The spindle carries both cranks of a bicycle and passes the left leg's effort across to the chain side. Datum: its middle.
- Bearings: two, 17 mm bore and 10 mm wide, between 23 and 33 mm from the middle on each side. They have to be located endways.
- Cranks: standard square-taper sockets, 2° a side, whose mouths sit 43 mm out, where they measure 13.8 mm across. Each is drawn on by an M8 × 1 bolt, 15 mm long, whose head seats 63 mm out. Leave 3 mm for further drawing up.
- Load: 1,000 N on a pedal, 170 mm from the axis and 119 mm from the middle.
- Wet surroundings behind bearing seals.
- 20,000 a year.

The left crank's mouth is the worst place. There 170 N m of twist and 76 N m of bending meet in a square of about 13.9 mm with a bolt hole in it, for roughly 600 MPa combined. Only a hardened alloy steel takes that, so it is 42CrMo4.

Between the bearings it is 20 mm thick, and the step down to 17 mm stops the inner rings. The seats are ground 0.01 mm oversize for a press fit.

Each end is milled with four flats, 12.7 mm across at the tip and widening inward at 2°. The cutter leaves a 5 mm radius where they run out, in place of a notch. The full taper starts 39 mm out, 4 mm inside the crank's mouth, so the crank can still be drawn further on. The end stands 3 mm short of the bolt's seat for the same reason. The holes are tapped 16 mm deep.

The model, in FreeCAD:

```python
"""Spindle."""

import math
import FreeCAD as App
import Part
from FreeCAD import Vector

FIT = 0.01  # interference of the bearing seats
SEAT_SLOPE = math.tan(math.radians(31))  # depth of a drill's 118° point for each mm of its radius
SQUARE, SQUARE_TAPER, SPINDLE_END, SQUARE_L, FLAT_CUTTER, BOLT_TAPPED, BOLT_DRILLED = 12.7, 2, 60, 26, 10, 16, 19  # JIS square taper
BRACKET_BEARING, BRACKET_AT = (17, 30, 10), 23  # double-row 3903
EDGE = 0.4


def both_sides(half):
    """The corners above the x axis, and their mirror image."""
    return [(x, -y) for x, y in half[::-1]] + half


def spindle_profile(seat):
    """Half the section of the spindle, with its square outer edges chamfered."""
    return both_sides([
        (10, BRACKET_AT - EDGE),
        (10 - EDGE, BRACKET_AT),
        (seat / 2, BRACKET_AT),
        (seat / 2, SPINDLE_END - SQUARE_L),
        (8.3, SPINDLE_END - SQUARE_L + 1),
        (8.3, SPINDLE_END - EDGE),
        (8.3 - EDGE, SPINDLE_END),
        (0, SPINDLE_END),
    ])


def turned(profile):
    """The solid of revolution about Z of a half section, given as (radius, z) corners."""
    corners = [Vector(x, 0, z) for x, z in profile]
    face = Part.Face(Part.makePolygon(corners + corners[:1]))
    return face.revolve(Vector(0, 0, 0), Vector(0, 0, 1), 360)


def other_end(shape):
    """The shape turned half round the X axis, to the other end of the spindle."""
    return shape.rotated(Vector(0, 0, 0), Vector(1, 0, 0), 180)


spindle = turned(spindle_profile(BRACKET_BEARING[0] + FIT))

# one flat of the square, with the round run-out of its cutter
run_out = Part.Arc(
    Vector(0, -10, FLAT_CUTTER / 2 - SQUARE_L),
    Vector(FLAT_CUTTER / 2, -10, -SQUARE_L),
    Vector(FLAT_CUTTER, -10, FLAT_CUTTER / 2 - SQUARE_L),
).toShape()
sides = Part.makePolygon([
    Vector(FLAT_CUTTER, -10, FLAT_CUTTER / 2 - SQUARE_L),
    Vector(FLAT_CUTTER, -10, FLAT_CUTTER / 2),
    Vector(0, -10, FLAT_CUTTER / 2),
    Vector(0, -10, FLAT_CUTTER / 2 - SQUARE_L),
])
flat = Part.Face(Part.Wire([run_out] + sides.Edges)).extrude(Vector(0, 20, 0))
flat.Placement = App.Placement(
    Vector(SQUARE / 2, 0, SPINDLE_END),
    App.Rotation(Vector(0, 1, 0), -SQUARE_TAPER),
)

# M8 x 1
bolt_hole = turned([
    (0, 0),
    (4, 0),
    (4, -BOLT_TAPPED),
    (3.5, -BOLT_TAPPED),
    (3.5, -BOLT_DRILLED),
    (0, -BOLT_DRILLED - 3.5 * SEAT_SLOPE),
]).translated(Vector(0, 0, SPINDLE_END))

for turn in (0, 90, 180, 270):
    cutter = flat.rotated(Vector(0, 0, 0), Vector(0, 0, 1), turn)
    spindle = spindle.cut(cutter).cut(other_end(cutter))

result = spindle.cut(bolt_hole).cut(other_end(bolt_hole))
Part.show(result)
```
